Half of a cart's outer skin, 60 a year. The body is 680 × 1,000 mm with R70 corners; the skin runs from z 30 to 190 above ground. x is from the centreline, this half's long side being at -340.

- It meets the other half at x 187 in front and x -187 behind. A 3 mm shelf backs its top edge.
- Steered drives swing through the ends: front from x 55, rear from x -280, up to z 174, and z 185 within 40 mm of each joint.
- Front left corner: a scanner seat needs it cut to z 161, beyond x -232 and 370 mm ahead of the middle.
- Front: 22 mm stop button at x 0, z 133.
- Long side (forward of middle, z): screen body 152 × 86 at (70, 123); gauge 86 × 24 at (107, 53); 58 mm speaker at (-85, 123), M3 on 53 square, its grille M3 on 80; 16 mm socket at (12, 55), M3 on 19.

It takes knocks, no payload.

The skin is 3 mm S235. That gives the M3 screws six pitches of thread, so grille, speaker and socket need no nuts behind the panel. All openings are laser-cut in the flat, then the two corners are rolled to R70. The rear wheel opening ends some 10 mm inside its corner, where a free edge would stay flat and the strip above it could kink, so its waste stays in on small tabs until that corner is rolled. At 60 a year no press tool would pay.

Screen and gauge get 0.3 mm of play on each side. The socket's hole is 16.2 mm and the stop button's 22.3.

Above the wheel openings only 16 mm of skin remain, and 5 mm next to the joints. That is too slender to stand alone, so it relies on the shelf welded behind it. The joints lie there because the seam is shortest: 5 mm to weld and dress at each end.

The scanner's notch is cut straight down to z 161 round the whole corner, so the seat can reach out over the edge.

The part in CadQuery (millimetres):

```python
"""Screen skirt."""

import math
import cadquery as cq

WIDTH = 680
LENGTH = 1000
CORNER = 70
SKIRT_LOW, SKIRT_TOP, SKIRT_T = 30, 190, 3
OPENING_X, OPENING_TOP = 55, 174
OPENING_TURN = 8  # degrees that the wheel opening runs on into the corner
STEP_X, STEP_W, STEP_TOP = 187, 80, 185
BAY_X = 232
BAY_Y = 370
BAY_LOW = 161
CORNER_X, CORNER_Y = WIDTH / 2 - CORNER, LENGTH / 2 - CORNER
SCREEN_AT = (70, 123)
SCREEN_BODY = (152, 86, 32)
GRILLE_AT = (-85, 123)
GRILLE_SCREWS = 80
SPEAKER_CUT = 58
SPEAKER_SCREWS = 53
GAUGE_AT = (107, 53)
GAUGE_BODY = (86, 24, 22)
SOCKET_AT = (12, 55)
SOCKET_D = 16
SOCKET_SCREWS = 19
STOP_Z, BUTTON_HOLE = 133, 22.3  # IEC 60947-5-1 panel hole
SIDE = cq.Plane(origin=(-WIDTH / 2, 0, 0), xDir=(0, -1, 0), normal=(-1, 0, 0))
END = cq.Plane.named("XZ", origin=(0, -LENGTH / 2, 0))


def grid(across, along, at=(0, 0)):
    return [(at[0] + i * across / 2, at[1] + j * along / 2) for i in (-1, 1) for j in (-1, 1)]


def slab(xs, ys, zs):
    size = [abs(b - a) for a, b in (xs, ys, zs)]
    return cq.Workplane("XY").box(*size, centered=False).translate((min(xs), min(ys), min(zs)))


def plan(inset):
    """The body's outline, drawn in by inset, over the skirt's height."""
    return (
        cq.Workplane("XY", origin=(0, 0, SKIRT_LOW))
        .rect(WIDTH - 2 * inset, LENGTH - 2 * inset)
        .extrude(SKIRT_TOP - SKIRT_LOW)
        .edges("|Z")
        .fillet(CORNER - inset)
    )


def area(*points):
    return cq.Workplane("XY").polyline(points).close()


def skirt_half():
    """Half the skirt, from its joint over one wheel opening to its joint over the other, with its scanner notch and stop button hole."""
    front, rear = (-LENGTH / 2, -CORNER_Y), (CORNER_Y, LENGTH / 2)
    half = area((-WIDTH, -LENGTH), (STEP_X, -LENGTH), (STEP_X, 0), (-STEP_X, 0), (-STEP_X, LENGTH), (-WIDTH, LENGTH))
    turn = math.radians(90 + OPENING_TURN)
    dx, dy = 2 * CORNER * math.cos(turn), 2 * CORNER * math.sin(turn)
    opening = area((-CORNER_X, CORNER_Y), (0, CORNER_Y), (0, CORNER_Y + dy), (dx - CORNER_X, CORNER_Y + dy))
    return (
        plan(0)
        .cut(plan(SKIRT_T))
        .intersect(half.extrude(SKIRT_TOP))
        .cut(slab((OPENING_X, STEP_X), front, (SKIRT_LOW, OPENING_TOP)))
        .cut(slab((STEP_X - STEP_W / 2, STEP_X), front, (SKIRT_LOW, STEP_TOP)))
        .cut(slab((-STEP_X - STEP_W / 2, -STEP_X), rear, (SKIRT_LOW, STEP_TOP)))
        .cut(opening.extrude(OPENING_TOP))
        .cut(slab((-WIDTH, -BAY_X), (-LENGTH, -BAY_Y), (BAY_LOW, SKIRT_TOP)))
        .copyWorkplane(cq.Workplane(END))
        .pushPoints([(0, STOP_Z)])
        .circle(BUTTON_HOLE / 2)
        .cutBlind(-SKIRT_T)
    )


SKIRT_SCREWS = [p for pitch, at in ((GRILLE_SCREWS, GRILLE_AT), (SPEAKER_SCREWS, GRILLE_AT), (SOCKET_SCREWS, SOCKET_AT)) for p in grid(pitch, pitch, at)]

skirt = skirt_half().copyWorkplane(cq.Workplane(SIDE))
for at, size in ((SCREEN_AT, SCREEN_BODY), (GAUGE_AT, GAUGE_BODY)):
    skirt = skirt.pushPoints([at]).rect(size[0] + 0.6, size[1] + 0.6).cutBlind(-SKIRT_T)
for places, d in (([GRILLE_AT], SPEAKER_CUT), ([SOCKET_AT], SOCKET_D + 0.2), (SKIRT_SCREWS, 3)):
    skirt = skirt.pushPoints(places).circle(d / 2).cutBlind(-SKIRT_T)

result = skirt
```
